Sheet for the core of a slow, direct-drive camera motor. Eight sheets make one core.

1. The core is bonded on a 6.96 mm sleeve with a flat 3.18 mm from its axis, and every sheet must line up with the next.
2. Round it turns a 12-pole magnet ring, 17.2 mm in bore and 3 mm long. The eight sheets should nearly fill that length.
3. Nine coils, each of 80 turns of wire 0.14 mm over its enamel, are wound in place by needle. The slots get 0.1 mm of insulation first.
4. The motor gives up to 5 mN m and turns at up to 250 rpm.
5. 12,000 sheets a year.

Nine coils mean nine teeth. The rim is 16.8 mm across, so the air gap is 0.2 mm; every tenth more would cost torque. Eight sheets of 0.35 mm give 2.8 mm, just inside the magnet's length.

The teeth are 1.3 mm wide. That leaves each coil a space of about 2.8 × 0.65 mm, or 1.8 mm², and 80 turns need 80 × 0.14² = 1.6 mm². The slot mouths are 1.4 mm wide, 1.2 mm once insulated, for the needle. Shoes 0.5 mm thick keep the wire in and gather the flux.

The bore is 7 mm, with a flat 3.2 mm from the axis that matches the sleeve's, so a sheet fits at only one angle and the teeth stack straight.

At 12,000 a year a compound die pays, and it punches bore and rim in one stroke, which keeps them concentric. M270-35A is a common motor grade at this thickness.

The part in build123d (millimetres):

```python
"""Stator lamination."""

from math import cos, radians, sin
from build123d import *

TEETH = 9
LAMINATION_T = 0.35
STATOR_D, STATOR_BORE, YOKE_D, TOOTH_W, SHOE_T, SLOT_MOUTH, SLOT_R = 16.8, 7, 8.6, 1.3, 0.5, 1.4, 0.2
STATOR_FLAT = 3.2  # from the axis: keys the sheets to the sleeve, so that their teeth line up
COIL_TO = 7.4


def polar(r, angle):
    return r * cos(radians(angle)), r * sin(radians(angle))


def span(x0, x1, y0, y1, radius=0):
    """A rectangle between its edges."""
    with BuildSketch(mode=Mode.PRIVATE) as sketch:
        with Locations(((x0 + x1) / 2, (y0 + y1) / 2)):
            Rectangle(x1 - x0, y1 - y0)
        if radius:
            fillet(sketch.vertices(), radius)
    return sketch.sketch


def sector(r_in, r_out, middle, half):
    with BuildSketch(mode=Mode.PRIVATE) as sketch:
        Polygon((0, 0), polar(3 * r_out, middle - half), polar(3 * r_out, middle + half), align=None)
        Circle(r_out, mode=Mode.INTERSECT)
        if r_in:
            Circle(r_in, mode=Mode.SUBTRACT)
    return sketch.sketch


def beyond_flat(distance):
    return span(-STATOR_BORE, -distance, -STATOR_BORE / 2, STATOR_BORE / 2)


def stator_slot(lining=0):
    """One winding slot, about +x; its mouth runs out past the rim."""
    with BuildSketch(mode=Mode.PRIVATE) as sketch:
        add(sector(YOKE_D / 2 + lining, STATOR_D / 2 - SHOE_T - lining, 0, 180 / TEETH))
        for side in (-1, 1):
            Rectangle(2 * STATOR_D, TOOTH_W + 2 * lining, rotation=side * 180 / TEETH, mode=Mode.SUBTRACT)
        fillet(sketch.vertices(), SLOT_R - lining)
        add(span(COIL_TO, STATOR_D / 2 + 0.5, lining - SLOT_MOUTH / 2, SLOT_MOUTH / 2 - lining))
    return sketch.sketch


def stator_bore():
    with BuildSketch(mode=Mode.PRIVATE) as sketch:
        Circle(STATOR_BORE / 2)
        add(beyond_flat(STATOR_FLAT), mode=Mode.SUBTRACT)
    return sketch.sketch


def stator_outline():
    with BuildSketch(mode=Mode.PRIVATE) as sketch:
        Circle(STATOR_D / 2)
        add(stator_bore(), mode=Mode.SUBTRACT)
        with PolarLocations(0, TEETH):
            add(stator_slot(), mode=Mode.SUBTRACT)
    return sketch.sketch


with BuildPart() as lamination:
    extrude(stator_outline(), amount=LAMINATION_T)

result = lamination.part
```
